Between the iron and the coils of a small eight-pole angle sensor goes an insulator on each face. This one, on the front, also carries the sensor's circuit board. Heights are from the stack's front face, positions from the shaft's axis.

- Stack: 3 mm thick. Stems are 3 mm wide, between pole shoes that end at radius 14.6 and a yoke that starts at 19. The rear insulator lines 1.3 mm of the slots from the other side.
- Coils: fine wire, needle-wound through the slot mouths, building up 1.3 mm.
- Board: 0.8 thick, underside at height 1, lower edge at y 19.5, with 1.7 mm holes at (±6.8, 21.4). It must stay put while windings are wrapped on its pins, and no screws fit.
- Room: screw heads stand 2.9 mm before the stack; bracket ledges on the diagonals begin at 20.0.
- 30,000 a year.

One moulding in glass-filled, flame-retardant nylon does both jobs. It is an eight-sided ring, 19.2 mm to each flat, which clears the ledges. Skirts with 1 mm walls reach 1.3 mm into each slot, with 0.1 of play to the iron; the rear insulator's do the same, so the two never meet in the 3 mm stack. Each lining is open 5 mm toward the bore for the needle.

Over every stem a 1 mm floor lies between two fences 2.5 high. The coil tops out at 2.3, so the fences hold the wire in and still pass 0.4 below the screw heads. Once wound, the coils hold the insulator to the stack.

At the top a shelf 1 mm thick runs out over the yoke and carries the board. Two 1.5 mm posts go through its holes and are melted down to heads 2.4 across and 0.5 high, which end at 2.3.

The model, in build123d:

```python
"""Resolver front insulator: the rear one with a shelf and two posts for the board, the posts drawn melted down."""

import functools
import math
from build123d import *

POLES = 8
POLE_STEP = 360 / POLES
TOOTH_SHARE = 0.42
SLOT_R = 0.5
LINER = 1
LINER_PLAY = 0.1
ROTOR_TEETH = 50
TOOTH_STEP = 360 / ROTOR_TEETH
SENSOR_TEETH = 4
SENSOR_STEM_W, SENSOR_SHOE, SENSOR_YOKE = 3, 14.6, 19
SENSOR_INSULATOR_OUT = SENSOR_YOKE + 0.2
SENSOR_SKIRT_L = 1.3
SENSOR_FENCE_H = 2.5
SENSOR_MOUTH = 5
BOARD_T = 0.8
POST_D = 1.5
POST_HEAD_D = 2.4
POST_HEAD_H = 0.5
SENSOR_BOARD_W = 17.4
SENSOR_SHELF = 23.4
SENSOR_BOARD_Z = 1
SENSOR_POSTS = [(-6.8, 21.4), (6.8, 21.4)]
BOTTOM = (Align.CENTER, Align.CENTER, Align.MIN)


def tan(angle):
    return math.tan(math.radians(angle))


def polar(radius, angle):
    """The point so many degrees clockwise from straight up."""
    return radius * math.sin(math.radians(angle)), radius * math.cos(math.radians(angle))


def turned(corners, angle):
    """Corners turned clockwise about the origin."""
    s, c = polar(1, angle)
    return [(x * c + y * s, y * c - x * s, *rest) for x, y, *rest in corners]


def around(corners, count):
    return [p for k in range(count) for p in turned(corners, k * 360 / count)]


def inset(corners, depth):
    """A clockwise outline with each side moved inward."""
    moved = []
    for before, (x, y, radius), after in zip([corners[-1], *corners], corners, [*corners[1:], corners[0]]):
        a, b = Vector(x - before[0], y - before[1]).normalized(), Vector(after[0] - x, after[1] - y).normalized()
        reach = depth / (1 + a.dot(b))
        shrunk = max(radius + math.copysign(depth, a.cross(b).Z), 0) if radius else 0
        moved.append((x + (a.Y + b.Y) * reach, y - (a.X + b.X) * reach, shrunk))
    return moved


def outline(corners, z=0):
    """The face inside a clockwise outline, looking up at height z."""
    with BuildSketch(Plane.XY.offset(z)) as face:
        Polygon(*[c[:2] for c in reversed(corners)], align=None)
        for radius in {c[2] for c in corners} - {0}:
            spots = [Vector(c[:2]) for c in corners if c[2] == radius]
            fillet([v for v in face.vertices() if any((Vector(v) - s).length < 1e-4 for s in spots)], radius)
    return face.sketch


def oblong(left, right, low, high, radius):
    return [(left, high, radius), (right, high, radius), (right, low, radius), (left, low, radius)]


def octagon(apothem, radius):
    return around([(apothem * tan(POLE_STEP / 2), apothem, radius)], POLES)


def slot_corners(pole_side, yoke):
    """The winding slot right of the top pole: up that pole's side, along the yoke, down the next pole's."""
    far_side = turned([(-x, y, r) for x, y, r in reversed(pole_side)], POLE_STEP)
    return [*pole_side, (yoke * tan(POLE_STEP / 2), yoke, SLOT_R), *far_side]


def shoe_angle(teeth, step):
    return (teeth - 1 + TOOTH_SHARE) * step / 2


SENSOR_SHOE_ANGLE = shoe_angle(SENSOR_TEETH, TOOTH_STEP)
SENSOR_POLE_SIDE = [(SENSOR_SHOE * tan(SENSOR_SHOE_ANGLE), SENSOR_SHOE, 0.25), (SENSOR_STEM_W / 2, SENSOR_SHOE, SLOT_R), (SENSOR_STEM_W / 2, SENSOR_YOKE, SLOT_R)]


def prism(corners, start, end, angle=0):
    """A drafted prism, of that outline at z = start and narrowing toward z = end."""
    with BuildPart() as body:
        extrude(outline(corners, start), end - start, clean=False)
        if angle:
            draft(body.faces().filter_by(Plane.XY, reverse=True), Plane((0, 0, start), z_dir=(0, 0, end - start)), angle)
    return body.part


def liner_corners(pole_side, yoke):
    """The outside of a slot's lining: the slot, shut across its mouth."""
    return inset(slot_corners([(*pole_side[0][:2], 0), *pole_side[1:]], yoke), LINER_PLAY)


def lining_corners(part):
    """The five corners of a slot's lining: two behind the shoes and three along the yoke."""
    upright = [e for e in part.edges() if e.bounding_box().size.Z > LINER]
    return sorted(upright, key=lambda e: math.hypot(e.center().X, e.center().Y))[-5:]


def liner_room(liner, mouth, top, bottom, angle=0, mouth_angle=0, corner=0):
    """The room for wire inside a slot's lining, and the mouth that the winding needle passes."""
    grow, half = -top * tan(angle), mouth / 2 + top * tan(mouth_angle)
    inside = [(x, y, 0) for x, y, _ in liner[1:-1]]
    (x, y), (tip_x, tip_y) = liner[1][:2], liner[0][:2]
    reach = (y * tan(POLE_STEP / 2) - x) / (tip_x - x - (tip_y - y) * tan(POLE_STEP / 2))
    inside.append((x + reach * (tip_x - x), y + reach * (tip_y - y), 0))
    radius = math.hypot(tip_x, tip_y)
    with BuildPart() as room:
        add(prism(inset(inside, LINER + grow), top, bottom, angle))
        if corner:
            fillet(lining_corners(room), corner)
        add(prism(turned(oblong(-half, half, radius - 3, radius + 2 + (top - bottom) * tan(mouth_angle), 0), POLE_STEP / 2), top, bottom, mouth_angle))
    return room.part


SENSOR_LINER_OUTSIDE = liner_corners(SENSOR_POLE_SIDE, SENSOR_YOKE)


def sensor_slot_room():
    return liner_room(SENSOR_LINER_OUTSIDE, SENSOR_MOUTH, SENSOR_FENCE_H, -SENSOR_SKIRT_L)


SENSOR_BED = (SENSOR_SHOE + LINER + LINER_PLAY, SENSOR_YOKE - LINER - LINER_PLAY)


@functools.cache
def make_resolver_rear_insulator():
    with BuildPart() as insulator:
        add(prism(octagon(SENSOR_INSULATOR_OUT, 1), 0, SENSOR_FENCE_H))
        Cylinder(SENSOR_SHOE - 0.1, SENSOR_FENCE_H, align=BOTTOM, mode=Mode.SUBTRACT)
        with PolarLocations(0, POLES):
            add(prism(SENSOR_LINER_OUTSIDE, 0, -SENSOR_SKIRT_L))
            add(sensor_slot_room(), mode=Mode.SUBTRACT)
            add(prism(oblong(-SENSOR_STEM_W, SENSOR_STEM_W, *SENSOR_BED, 0), SENSOR_FENCE_H, LINER), mode=Mode.SUBTRACT)
    return insulator.part


def post(staked):
    """A post through a board, from the board's underside: as moulded, or with its end melted down to a head."""
    head = POST_HEAD_H * (POST_HEAD_D / POST_D) ** 2
    with BuildPart() as pin:
        Cylinder(POST_D / 2, BOARD_T + (0 if staked else head), align=BOTTOM)
        if staked:
            with Locations((0, 0, BOARD_T)):
                Cylinder(POST_HEAD_D / 2, POST_HEAD_H, align=BOTTOM)
    return pin.part


staked = True

with BuildPart() as insulator:
    add(make_resolver_rear_insulator())
    add(prism(oblong(-SENSOR_BOARD_W / 2 + 0.4, SENSOR_BOARD_W / 2 - 0.4, SENSOR_YOKE - 0.8, SENSOR_SHELF, 0.5), 0, SENSOR_BOARD_Z))
    with Locations([(x, y, SENSOR_BOARD_Z) for x, y in SENSOR_POSTS]):
        add(post(staked))

result = insulator.part
```
